A 2.4 GHz disc aerial, 44 mm across and 1 mm thick, sits on top of a floating battery case and needs a cover that lets the signal out and keeps sun and water off, with the aerial at least 15 mm above the lid so that its lead can bend. The lid offers a flat 104 mm across in 2.5 mm plastic, which gives a little between screws, with a 20 mm hole in the middle for the lead and four plain 4.5 mm holes on an 87 mm circle for countersunk M4 screws. Closed nuts on bonded seals shut these four from inside the case. A soft O-ring, 70 × 2.5 mm, seals the two; 1,200 are needed a year.

Metal would screen the aerial, so the cap is a plastic moulding, in ASA because it stands in the sun.

It is a cup 22 mm high with a 3 mm roof. The aerial is stuck under the roof, 18 mm above the lid. The bore of 66 mm leaves room round the disc.

The O-ring lies under the foot of the cup's wall, inside the screws. Its groove is 1.8 mm deep, so the cord is squeezed by about a quarter. That is enough to follow a lid that gives between the screws.

The twelve-sided flange, 102 mm over its corners, stays on the flat. It is 4.5 mm thick to sink the countersunk heads. Between the screws it is cored by 2.2 mm from below, so that no thick ring of plastic sinks as it cools.

The model, in CadQuery:

```python
"""Aerial cap."""

import math
import cadquery as cq

WALL = 3  # moulded walls
DRAFT = 0.6  # degrees
CORNER_R, THIN_CORNER_R, ROOT_R = WALL / 2, 1.2, 0.8  # inside corners of mouldings: between walls, between thinner ones, at ribs and bosses
GROOVE_R = 0.3
RING_GROOVE_W = 3.4
CAP_D, CAP_H, CAP_FLANGE_D, CAP_FLANGE_T, CAP_PCD, CAP_FACETS, CAP_TURN = 70, 22, 100, 4.5, 87, 12, 3
CAP_GROOVE = 1.8  # deep; the ring is thick and soft (50 Shore A), so that it follows the lid between the screws
POCKET_H = 2.2


def taper(height, degrees=DRAFT):
    """What a drafted wall moves sideways over its height."""
    return height * math.tan(math.radians(degrees))


def ring(*points):
    """A half section (radius, height) revolved about z."""
    return cq.Workplane("XZ").polyline(points).close().revolve(360, (0, 0, 0), (0, 1, 0))


def at_tower_foot(edge):
    c = edge.Center()
    return abs(c.z - CAP_FLANGE_T) < 0.001 and math.hypot(c.x, c.y) < CAP_D / 2 + 2


# Flange and tower
tower = cq.Workplane("XY").polygon(2 * CAP_FACETS, CAP_D + 2).extrude(CAP_H, taper=1.5)
cap = (
    cq.Workplane("XY")
    .polygon(CAP_FACETS, CAP_FLANGE_D + 2)
    .extrude(CAP_FLANGE_T, taper=12)
    .union(tower)
)
cap = cap.edges().filter(at_tower_foot).fillet(THIN_CORNER_R)
cap = cap.faces(">Z").edges().chamfer(1.5)

# Cavity
cavity_r, cavity_h = CAP_D / 2 - 2, CAP_H - WALL
cavity = cq.Workplane(cq.Solid.makeCone(cavity_r, cavity_r - taper(cavity_h, 1.5), cavity_h))
cap = cap.cut(cavity.faces(">Z").edges().fillet(CORNER_R))

# O-ring groove
r0, r1 = CAP_D / 2 - 0.3, CAP_D / 2 - 0.3 + RING_GROOVE_W
groove = ring((r0, 0), (r0 + 0.05, CAP_GROOVE), (r1 - 0.05, CAP_GROOVE), (r1, 0))
cap = cap.cut(groove.faces(">Z").edges().fillet(GROOVE_R))

# cored from below
inner_r, outer_r, boss_r = CAP_PCD / 2 - 4, CAP_PCD / 2 + 3, 5.5
t = taper(POCKET_H, 3)
boss = cq.Solid.makeCone(boss_r - taper(POCKET_H), boss_r, POCKET_H)
bosses = (
    cq.Workplane("XY")
    .polarArray(CAP_PCD / 2, 0, 360, 4)
    .eachpoint(lambda loc: boss.moved(loc))
)
pockets = ring((inner_r - t, 0), (inner_r, POCKET_H), (outer_r - t, POCKET_H), (outer_r, 0)).cut(bosses)
cap = cap.cut(pockets.faces(">Z").edges().fillet(ROOT_R))

# Countersunk screw holes
cap = (
    cap.copyWorkplane(cq.Workplane("XY", origin=(0, 0, CAP_FLANGE_T)))
    .polarArray(CAP_PCD / 2, 0, 360, 4)
    .cskHole(4.5, 9.2, 90)
)

result = cap.rotate((0, 0, 0), (0, 0, 1), CAP_TURN)
```
